The wheels of a rigid outdoor robot hang outside its body and try to bend the walls. This part links the left and right axle mounts at one end of the body. Datum: floor top on the centre line, with x = 0 at the outer ends of the mounts and negative x toward the robot's middle.

Each mount is a 4 mm steel plate against a wall's inner face (y ±228), 91 mm high, from x = 0 to -120, its corners rounded to 3 mm. Its axle is at x -70, 45.5 mm up. An 84 mm round drive housing surrounds each axle inside the plates. A cross beam starts at x = 7.5. Floor, walls, mounts and beam are steel and will be welded.

One wheel can put 122 N m into its mount while the opposite wheel hangs free. Water must be able to run along the floor. 400 a year.

A moment of 122 N m has to cross the hull, so I use the full 91 mm height as an upright web. It is 1.5 mm DC01, laser-cut with one bend, and welds to floor, walls and plates.

Three 116 x 56 mm windows save about 0.22 kg. They leave strips 17.5 mm high above and below, 73.5 mm between centres. The moment becomes 122 / 0.0735 = 1.7 kN in each, or 63 MPa on 26 mm² before lip and floor help. Local bending at the window corners comes on top and should be measured.

The top edge folds into a 10 mm lip against buckling. At both ends the lip widens into a gusset that runs 90 mm along the top of the mount, past its axle, and reaches 45 mm in from the wall. It clears the drive housing by 3.5 mm.

Two half-round notches, 5 mm high, let water through at the floor.

CAD program (CadQuery, mm):

```python
"""Axle tie. Stands on the floor against two axle plates, its inner face on x = 0; the lip widens into a gusset on top of each plate."""

import cadquery as cq

TYRE_D = 310
AXLE_Z = TYRE_D / 2
HALF_W = 230
FLOOR_Z = 108
WALL_T = 2  # sheet of the walls; every bend has one thickness of radius
INSIDE = HALF_W - WALL_T
FLOOR_T = 1.5
PLATE_T = 4
PLATE_H = 2 * (AXLE_Z - FLOOR_Z - FLOOR_T)
TIE_T, TIE_LIP, TIE_GUSSET, TIE_WINDOW, TIE_WINDOW_PITCH = 1.5, 10, (90, 45), (116, 56), 138  # carries the wheels' overhang across the hull
LIMBER_D = 10


def flipped(corners):
    """The same corners on the other side of the middle plane, in the opposite order."""
    return [(x, -y) for x, y in corners[::-1]]


reach, wide = TIE_GUSSET
plan = [(TIE_T, INSIDE), (-reach, INSIDE), (-reach, INSIDE - 2 * PLATE_T), (-TIE_LIP, INSIDE - wide)]

sheet = (
    cq.Workplane("XZ")
    .moveTo(-reach, PLATE_H)
    .lineTo(-TIE_T, PLATE_H)
    .tangentArcPoint((TIE_T, -TIE_T))
    .lineTo(0, 0)
    .lineTo(TIE_T, 0)
    .lineTo(TIE_T, PLATE_H - TIE_T)
    .tangentArcPoint((-2 * TIE_T, 2 * TIE_T))
    .lineTo(-reach, PLATE_H + TIE_T)
    .close()
    .extrude(INSIDE, both=True)
)
blank = (
    cq.Workplane("XY")
    .polyline(plan + flipped(plan))
    .close()
    .extrude(PLATE_H + TIE_T)
    .edges("|Z and (not <X) and (not >X)")
    .fillet(10)
)
windows = (
    cq.Workplane("YZ", origin=(0, 0, PLATE_H / 2))
    .rarray(TIE_WINDOW_PITCH, 1, 3, 1)
    .rect(*TIE_WINDOW)
    .extrude(TIE_T)
    .edges("|X")
    .fillet(12)
)
limbers = (
    cq.Workplane("YZ")
    .rarray(TIE_WINDOW_PITCH, 1, 2, 1)
    .circle(LIMBER_D / 2)
    .extrude(TIE_T)
)

result = sheet.intersect(blank).cut(windows).cut(limbers)
```
